Please design a pinion for the fourth of five reductions in a small servo. It turns on a fixed 1.056 mm pin. All heights are measured down from the roof of its room.

It drives a wheel with 22 teeth, module 0.3, pressure angle 25° and shift -0.45, on an axis 4.5 mm away, between 0.14 and 2.24 mm. It is itself driven by a separate wheel, 6.8 mm across, which must sit on it between 2.39 and 3.44 mm and not slip at 160 mN·m. That wheel's hole will be cut to suit whatever seat you choose. The next gear's face is at 3.48 mm. Down to the separate wheel, the room is 3.5 mm across.

Speed is about 800 rpm unloaded, in grease. Backlash in the mesh should be 0.01 mm, shared equally. 5,000 are needed a year.

At module 0.3 a 4.5 mm centre distance means 30 teeth in all, so this pinion has 8. With a 25° angle eight teeth need a shift of about 0.29 to escape undercut; +0.45 does that and balances the wheel's -0.45.

At 160 mN·m the teeth push with 0.16 / 0.0012 = 133 N, so I use 16MnCr5, turned, hobbed, case-hardened and ground.

The wheel's seat is made from the same teeth. They run on for the whole 3.4 mm and are turned down from 3.19 to 2.6 mm over the last 1.05 mm. The hob needs no run-out groove, the step is a shoulder for the wheel, and eight teeth share the torque, about 17 N each. A 0.15 mm chamfer starts the press.

The bore is 1.064 mm, 0.008 over the pin, which keeps the mesh tight. Under the tooth roots 0.43 mm of steel remains.

The model, in build123d:

```python
"""Pinion 3. Z points up, and Z = 0 is its upper face, 0.04 mm under the roof of its room.

The depths in the gear and pin tables are measured down from the servo's outer face, 5.81 mm above that roof.
"""

import math
from collections import namedtuple
from build123d import *

THIN_LEAD_IN = 0.15
FINE_LEAD_IN = 0.1
MOTOR_X = -7
Gear = namedtuple("Gear", "module angle teeth shift depth wide stub thin")
HOBBED, MOULDED = 0.005, 0.015
MOTOR_PINION = Gear(0.15, 20, 10, 0.45, 10.1, 0.85, 0.02, MOULDED)
WHEELS = {
    1: Gear(0.15, 20, 45, -0.45, 10.1, 0.5, 0, MOULDED), 2: Gear(0.15, 20, 45, -0.45, 9.4, 0.55, 0, MOULDED),
    3: Gear(0.15, 25, 44, -0.35, 8.2, 1.05, 0, MOULDED), 4: Gear(0.3, 25, 22, -0.45, 5.95, 2.1, 0, HOBBED),
}
PINIONS = {
    1: Gear(0.15, 20, 12, 0.45, 9.29, 0.81, 0.015, MOULDED), 2: Gear(0.15, 25, 13, 0.35, 8.1, 1.3, 0.015, MOULDED),
    3: Gear(0.3, 25, 8, 0.45, 5.85, 2.35, 0.04, HOBBED), 4: Gear(0.3, 25, 10, 0.5, 2.55, 3.4, 0.03, HOBBED),
}
WHEEL_SEAT_D = {3: 2.6, 4: 3.3}
END_PLAY = 0.04


def centres(a, b):
    """The distance between the axes of two gears in mesh."""
    return a.module * ((a.teeth + b.teeth) / 2 + a.shift + b.shift)


PIN_A_X = MOTOR_X + centres(MOTOR_PINION, WHEELS[1])
PIN_B_X = PIN_A_X + centres(PINIONS[3], WHEELS[4])
PIN_C_X = PIN_A_X - centres(PINIONS[1], WHEELS[2])
PINION_ROOF, WHEEL_ROOF, BOSS_FACE = (PINIONS[stage].depth - END_PLAY for stage in (4, 3, 2))
Pin = namedtuple("Pin", "x d long depth roof end seat")
FINE_PIN_D, STOUT_PIN_D, PIN_SEAT_BAND = 1.05, 1.2, 0.008
FINE_PIN_SEAT = FINE_PIN_D - PIN_SEAT_BAND / 2
PIN_A = Pin(PIN_A_X, FINE_PIN_D, 8, 3.4, WHEEL_ROOF, 2.9, FINE_PIN_SEAT)
PIN_B = Pin(PIN_B_X, STOUT_PIN_D, 10, 0.6, PINION_ROOF, 0.6, STOUT_PIN_D)
PIN_C = Pin(PIN_C_X, FINE_PIN_D, 5, 4.85, BOSS_FACE, 4.35, FINE_PIN_SEAT)
GEAR_PIN = {1: PIN_A, 2: PIN_C, 3: PIN_A, 4: PIN_B}
PIN_OVER = 0.006
PIN_PLAY = {1: 0.014, 2: 0.014, 3: 0.008, 4: 0.008}
GEAR_BORE = {stage: pin.d + PIN_OVER + PIN_PLAY[stage] for stage, pin in GEAR_PIN.items()}


def polar(r, angle):
    return r * math.cos(math.radians(angle)), r * math.sin(math.radians(angle))


def mouth(x, d, size, depth, way, y=0):
    """The lead-in of a round hole that begins at Z = -depth and runs down (way 1) or up (-1)."""
    return Solid.make_cone(d / 2 + size, d / 2, size, Plane((x, y, -depth), z_dir=(0, 0, -way)))


def tip_r(g):
    return g.module * (g.teeth / 2 + 1 + g.shift) - g.stub


def root_r(g):
    return g.module * (g.teeth / 2 - 1.25 + g.shift)


def base_r(g):
    return g.module * g.teeth / 2 * math.cos(math.radians(g.angle))


def half_tooth(g, r):
    """Half of the angle that an involute tooth takes at radius r."""
    rack, here = math.radians(g.angle), math.acos(min(base_r(g) / r, 1))
    thick = g.module * (math.pi / 2 + 2 * g.shift * math.tan(rack)) - g.thin
    return math.degrees(thick / (g.module * g.teeth) + math.tan(rack) - rack - math.tan(here) + here)


def foot_r(g):
    """The radius at which the flank runs smoothly into a round root."""
    low, high = root_r(g), root_r(g) + g.module
    while high - low > 1e-6:
        r = (low + high) / 2
        gap = math.radians(180 / g.teeth - half_tooth(g, r))
        slope = gap + math.acos(min(base_r(g) / r, 1))
        floor = r * math.cos(gap) - r * math.sin(gap) * (1 - math.sin(slope)) / math.cos(slope)
        low, high = (r, high) if floor < root_r(g) else (low, r)
    return low


def teeth_sketch(g):
    """Involute teeth with a round root; a flank is one arc on fine wheels, and two on the others."""
    top, foot, pitch, steps = tip_r(g), foot_r(g), 360 / g.teeth, 2 if g.teeth > 30 else 4
    radii = [foot + (top - foot) * (k / steps) ** 1.2 for k in range(steps + 1)]
    with BuildSketch() as s:
        with BuildLine():
            for at in (k * pitch for k in range(g.teeth)):
                rising, falling = ([polar(r, at + side * half_tooth(g, r)) for r in radii] for side in (-1, 1))
                for k in range(0, steps, 2):
                    ThreePointArc(*rising[k:k + 3])
                    ThreePointArc(*falling[k:k + 3])
                ThreePointArc(rising[-1], polar(top, at), falling[-1])
                ThreePointArc(falling[0], polar(root_r(g), at + pitch / 2), polar(foot, at + pitch - half_tooth(g, foot)))
        make_face()
    return s.sketch


def gear_long(stage):
    return PINIONS[stage].wide + WHEELS[stage].wide


stage = 3

pinion, seat, long = PINIONS[stage], WHEEL_SEAT_D[stage] / 2, gear_long(stage)
with BuildPart() as p:
    extrude(teeth_sketch(pinion), -long, dir=(0, 0, 1))
    with BuildSketch(Plane.XZ):
        Polygon((seat, -pinion.wide), (seat, THIN_LEAD_IN - long), (seat - THIN_LEAD_IN, -long), (2 * seat, -long), (2 * seat, -pinion.wide), align=None)
    revolve(axis=Axis.Z, mode=Mode.SUBTRACT)
    Hole(GEAR_BORE[stage] / 2)
    add(mouth(0, GEAR_BORE[stage], FINE_LEAD_IN, 0, 1), mode=Mode.SUBTRACT)

result = p.part
```
